Four of a drone's six arms are anchored by a tube inside the body; 600 a year. Positions are distances from the aircraft's centre along the arm.

Two 5 mm thick eyes hold the tube, at 143 to 148 and 187 to 192 mm, bored 32.4 mm. At the other end it enters an aluminium arm socket that begins at 240 mm and has a seat 32.2 mm in bore, ending at 270 mm. Upright 4 mm dowels cross it at 154 and 250 mm and fix the arm's angle, so the motor must come out vertical. Epoxy is spread in the socket's seat before the tube enters, and injected into the eyes once the tube is pinned. Three leads, up to 3.5 mm thick, run through it beside the dowels.

The worst load is 110 N upward at 800 mm.

Bending decides the section. Against the outer eye the moment is 110 x 608 = 67 N m. A 32 x 1 mm tube has a section modulus of 732 mm³, so it bears 91 MPa there. Across the dowel hole in the socket it would be 99 MPa even if the socket took no share. 6061-T6 yields at about 240 MPa, so standard tube is enough, and its 30 mm bore leaves room for the leads.

It is 128 mm long: from the floor of the socket's seat to 1 mm past the inner eye, so the bond covers the whole eye. Both outer edges have a 0.3 mm chamfer: at the outer end to enter the socket without scraping off the glue, at the inner end to slip into the eyes, which are still dry.

The two dowel holes, 4.03 mm, are reamed in one jig, 20 and 116 mm from the outer end. Their shared direction is what keeps the motor upright; the tube's own fit is loose.

The model, in CadQuery:

```python
"""Diagonal root tube. Z runs inward from its outer end, which lies 270 from the aircraft's centre; X is upright."""

import cadquery as cq

MOUTH_R = 326
SOCKET_L = 86
ROOT_D = 32
ROOT_WALL = 1
ROOT_LAP = 30
ROOT_LEAD = 0.3
DOWEL_HOLE = 4.03
LAP_DOWEL_Z = -76
ROOT_DOWEL_IN = 6
DIAGONAL = dict(column=148)
EYE_T = 5
ROOT_PAST = 1


def root_end(bracket):
    return bracket["column"] - EYE_T - ROOT_PAST


def root_length(bracket):
    return MOUTH_R - SOCKET_L + ROOT_LAP - root_end(bracket)


def root_dowels(bracket):
    """How far the two dowels lie from the tube's outer end."""
    outer = ROOT_LAP - SOCKET_L
    return outer - LAP_DOWEL_Z, MOUTH_R + outer - bracket["column"] - ROOT_DOWEL_IN


def tube(d, wall, length):
    return cq.Workplane("XY").circle(d / 2).circle(d / 2 - wall).extrude(length)


bracket = DIAGONAL

dowel_holes = (
    cq.Workplane("YZ")
    .pushPoints([(0, z) for z in root_dowels(bracket)])
    .circle(DOWEL_HOLE / 2)
    .extrude(ROOT_D, both=True)
)

result = (
    tube(ROOT_D, ROOT_WALL, root_length(bracket))
    .edges(cq.selectors.RadiusNthSelector(-1))
    .chamfer(ROOT_LEAD)
    .cut(dowel_holes)
)
```
